This panel carries the electronics in a driverless truck's control box, 120 a year. It is wired on the bench and goes in as one. From its centre, x right and z up, M6 screws hold it on bosses at (±230, 0), (±100, 141) and (±100, -141). Six modules, 3 kg and some 50 W of heat, each have M4 screws above and below their middle: ±48 at x -135, -10, 65 and 170, z 65; ±43 at x -180 and -65, z -70. A circuit board at (105, -70) stands on M3 posts at ±60, ±40. An M16 cable gland screws in at (-160, -5). A 12 mm switch barrel passes through at (0, -135). Two 18 mm posts stand at (±265, -120). The box is 680 mm wide inside, and closed.

The box has no fan, so the shelf should spread the modules' heat as well as carry them. Aluminium 6061-T6 does both, and stays bare so the modules touch metal. At 6 mm it also holds M4 threads one and a half diameters deep, so every module is screwed on from the front without nuts behind.

It is laser cut to 490 x 306 mm and tapped. The width leaves 11 mm to the posts on each side, and the height puts the outer screws' centres 12 mm inside the edge. Six 6.6 mm holes take the fixing screws; they lie along all four sides, so the panel doesn't drum as the truck drives. The gland has its own thread in the plate. The switch's barrel gets an 18 mm hole, 3 mm clear all round, as the shelf is pushed on over it. Corners are rounded by 6 mm.

CAD program (CadQuery, mm):

```python
"""Shelf. Heights (z) count from the floor under the truck, so the panel's centre is at x = 0, z = 1725. Its back lies on y = 0, and the modules stand on its front, toward -y."""

import cadquery as cq

LIMIT_SWITCH = (0, 1590)
MAST_CABLE = (-160, 1720)
SHELF_X = 245
SHELF_Z0 = 1572
SHELF_Z1 = 1878
SHELF_T = 6
SHELF_SCREWS = [(-230, 1725), (230, 1725), (-100, 1866), (100, 1866), (-100, 1584), (100, 1584)]
BOX_UNITS = {  # x, z, width, height, depth
    "computer": (-135, 1790, 170, 110, 55), "switch": (-10, 1790, 45, 110, 85), "wireless": (65, 1790, 70, 110, 35),
    "safety": (170, 1790, 90, 110, 105), "converter": (-180, 1655, 95, 100, 38), "terminals": (-65, 1655, 100, 100, 45)}
BOARD = (105, 1655)
BOARD_HOLES = (60, 40)


def grid(us, vs):
    return [(u, v) for u in us for v in vs]


CLEAR = {3: 3.4, 4: 4.5, 5: 5.5, 6: 6.6, 8: 9, 10: 11, 12: 13.5, 16: 17.5}  # ISO 273, medium


def unit_feet(name):
    return [(0, side * (BOX_UNITS[name][3] / 2 - 7)) for side in (-1, 1)]


def board_holes():
    return grid((-BOARD_HOLES[0], BOARD_HOLES[0]), (-BOARD_HOLES[1], BOARD_HOLES[1]))


def shelf_feet():
    return [(x + u, z + v) for name, (x, z, *_) in BOX_UNITS.items() for u, v in unit_feet(name)]


shelf = (
    cq.Workplane("XZ")
    .moveTo(0, (SHELF_Z0 + SHELF_Z1) / 2)
    .rect(2 * SHELF_X, SHELF_Z1 - SHELF_Z0)
    .extrude(SHELF_T)
    .edges("|Y")
    .fillet(6)
    .pushPoints(SHELF_SCREWS)
    .circle(CLEAR[6] / 2)
    .cutBlind(SHELF_T)
    .pushPoints(shelf_feet())
    .circle(4 / 2)
    .cutBlind(SHELF_T)
    .pushPoints([(BOARD[0] + u, BOARD[1] + v) for u, v in board_holes()])
    .circle(3 / 2)
    .cutBlind(SHELF_T)
    .pushPoints([MAST_CABLE])
    .circle(16 / 2)
    .cutBlind(SHELF_T)
    .pushPoints([LIMIT_SWITCH])
    .circle(18 / 2)
    .cutBlind(SHELF_T)
)

result = shelf
```
